- This is the insulating body of a post that sticks out sideways from an earthed base and carries a live terminal, outdoors in heavy pollution.
- Datum: the post's foot face. The head face is at 457.2 mm.
- Metal caps cover the first and last 64 mm. Each has a socket starting 15 mm in from its face, 97 mm across at the floor and 94 mm at the mouth. Cement fills the gap and needs more than 2 mm everywhere.
- 38 kV, 200 kV impulse; at least 950 mm of creepage between the cap mouths.
- Load: 400 N across the head.
- No wider than 175 mm.
- 1,000 a year.

Only 329 mm lies between the caps, yet the surface path must reach 950 mm. Ten sheds do it: 156 mm across on a 78 mm core, 31.5 mm apart, which gives about 967 mm. Their upper faces slope at 20° and their undersides at 8°, and about 21 mm stays open between the rims.

The body is solid porcelain, turned green, glazed and fired. Turning needs no mould and makes every shed with the same tools. Roots and shed rims have 5 mm radii, since sharp corners chip and crack in firing.

Each end is an 86 mm neck that reaches 46 mm into its cap. It leaves 4 mm of cement at the mouth, more at the floor, and 3 mm under the end. That also takes up the scatter in fired diameter. The ends are ground to length.

The necks are sanded under the cement, which can't key to smooth glaze: a pull along the post could draw a bare neck out of its cap. Before firing, each neck gets a band of porcelain grit, up to 1 mm high, set in the glaze all round from 5 to 40 mm from its end. The program draws the band as a smooth ring at the grit's full height, 88 mm across, so the drawing must call for the grit itself. The band stops 6 mm inside the mouth and still leaves 3 mm of cement.

Under 400 N the core above the first shed sees 400 × 362 / 46,600 = 3 MPa, so strength doesn't set its size.

CAD program (build123d, mm):

```python
"""Porcelain."""

from math import radians, tan
from build123d import *

POST_H = 457.2
CAP_FLOOR = 15
NECK_D, CEMENT_BED, ROOT_D = 86, 3, 78
SHEDS, SHED_D, SHED_PITCH, SHED_FIRST, SHED_RIM = 10, 156, 31.5, 77, 5
SHED_SLOPE, SHED_DROOP, SHED_ROOT = 20, 8, 5
GRIT_H, GRIT_FROM, GRIT_TO = 1, 5, 40  # porcelain grit fired onto each neck keys the cement; counted from the neck's end

end, root, neck, rim = CAP_FLOOR + CEMENT_BED, ROOT_D / 2, NECK_D / 2, SHED_D / 2 - SHED_RIM
with BuildPart() as porcelain:
    with BuildSketch(Plane.XZ) as section:
        with BuildLine():
            last = Line((0, end), (neck, end)) @ 1
            for k in range(SHEDS):
                centre = (rim, SHED_FIRST + k * SHED_PITCH)
                lip = CenterArc(centre, SHED_RIM, -90 - SHED_DROOP, 180 + SHED_DROOP - SHED_SLOPE)
                under, over = lip @ 0, lip @ 1
                Polyline(last, (last.X, under.Y + (under.X - last.X) * tan(radians(SHED_DROOP))), under)
                stem = root if k < SHEDS - 1 else neck
                last = Line(over, (stem, over.Y + (over.X - stem) * tan(radians(SHED_SLOPE)))) @ 1
            Polyline(last, (neck, POST_H - end), (0, POST_H - end), (0, end))
        make_face()
        fillet(section.vertices().filter_by_position(Axis.X, root - 1, neck + 1), SHED_ROOT)
        with Locations((neck, end + GRIT_FROM), (neck, POST_H - end - GRIT_TO)):  # the grit, at its full height
            Rectangle(2 * GRIT_H, GRIT_TO - GRIT_FROM, align=(Align.CENTER, Align.MIN))
    revolve(axis=Axis.Z)

result = porcelain.part
```
